Under the front of a warehouse robot, a cross beam with two castors rocks by 3.5 degrees each way about a 20 mm steel pin that runs front to rear, and this part holds that pin, which two circlips, 59.7 mm apart, keep from sliding out. It hangs from the flat underside of an 8 mm steel plate, 230 mm across and 72 along, with the pin's axis 41 mm below that face; the beam's hub is 35 mm in diameter and 39 long over its bush flanges, and the beam's top edge lies 26 mm above the axis. The castors swing to within 58 mm of the centre line on each side, the pin pushes up with as much as 2.5 kN, the floor is dry but dusty, and 600 are made a year.

The pin must lie parallel to the plate and be held at both ends, so I choose a fork milled from one block of 6061-T6. A welded fork would pull out of line and need machining anyway.

The cheeks stand 39.4 mm apart, which gives the hub 0.4 mm of end play. Each is 10 mm thick, so the pin's pressure is 2,500 / (2 x 10 x 20) = 6.3 MPa. One reamer passes through both cheeks in line.

The foot is 12 mm thick. That leaves 3 mm above the beam's edge, of which the rocking uses about 2. It extends past the cheeks to 66 mm across, well inside the castors' swing, to make room for four M6 threads. Two holes for pressed 6 mm dowels place the fork, so the screws only clamp. The cheeks' inner edges are chamfered by 1 mm to lead the hub in.

CAD program (build123d, mm):

```python
"""Pivot fork, drawn upside down: its foot meets the plate at z = 0, z runs down, and x runs rearward along the pin."""

from build123d import *

LEAD_IN = 0.5
DOWEL_GRIP = 0.02  # the hole of a pressed pin ISO 2338 m6 is reamed so much under its size
BARREL_L = 36
PIN_D = 20
BUSH_FLANGE = 1.5
FORK_GAP, FORK_CHEEK, FORK_L, FORK_BASE, CHEEK_L, FORK_HOLES = BARREL_L + 2 * BUSH_FLANGE + 0.4, 10, 66, 12, 38, (20, 25)
FORK_W, FORK_H, FORK_DROP = FORK_GAP + 2 * FORK_CHEEK, 58, 41
DOWEL_D = 6
UP = (Align.CENTER, Align.CENTER, Align.MIN)
SIDES = (-1, 1)


def four(x, y, about=(0, 0)):
    """The corners of a rectangular pattern."""
    return [(about[0] + sx * x, about[1] + sy * y) for sy in SIDES for sx in SIDES]


def rounded(w, h, r, at=(0, 0)):
    with BuildSketch(mode=Mode.PRIVATE) as sketch:
        with Locations(at):
            RectangleRounded(w, h, r)
    return sketch.sketch


def dots(places, d):
    with BuildSketch(mode=Mode.PRIVATE) as sketch:
        with Locations(*places):
            Circle(d / 2)
    return sketch.sketch


def holes(places, d, plane=Plane.XY, reach=12):
    """Holes through the wall that lies at this plane."""
    extrude(plane * dots(places, d), amount=reach, both=True, mode=Mode.SUBTRACT)


FORK_DOWELS = [(0, s * FORK_HOLES[1]) for s in SIDES]

with BuildPart() as fork:
    Box(FORK_W, CHEEK_L, FORK_H, align=UP)
    Box(FORK_GAP, CHEEK_L, FORK_H, align=UP, mode=Mode.SUBTRACT)
    chamfer(fork.edges().filter_by(Axis.Y).group_by(Axis.Z)[-1].sort_by(Axis.X)[1:3], 2 * LEAD_IN)
    extrude(rounded(FORK_W, FORK_L, 5), amount=FORK_BASE)
    holes([(0, FORK_DROP)], PIN_D, Plane.YZ, FORK_W)
    chamfer(fork.edges().filter_by(lambda e: e.is_closed).sort_by(Axis.X)[-1], LEAD_IN)
    holes(four(*FORK_HOLES), 6, reach=FORK_BASE)
    holes(FORK_DOWELS, DOWEL_D - DOWEL_GRIP, reach=FORK_BASE)

result = fork.part
```
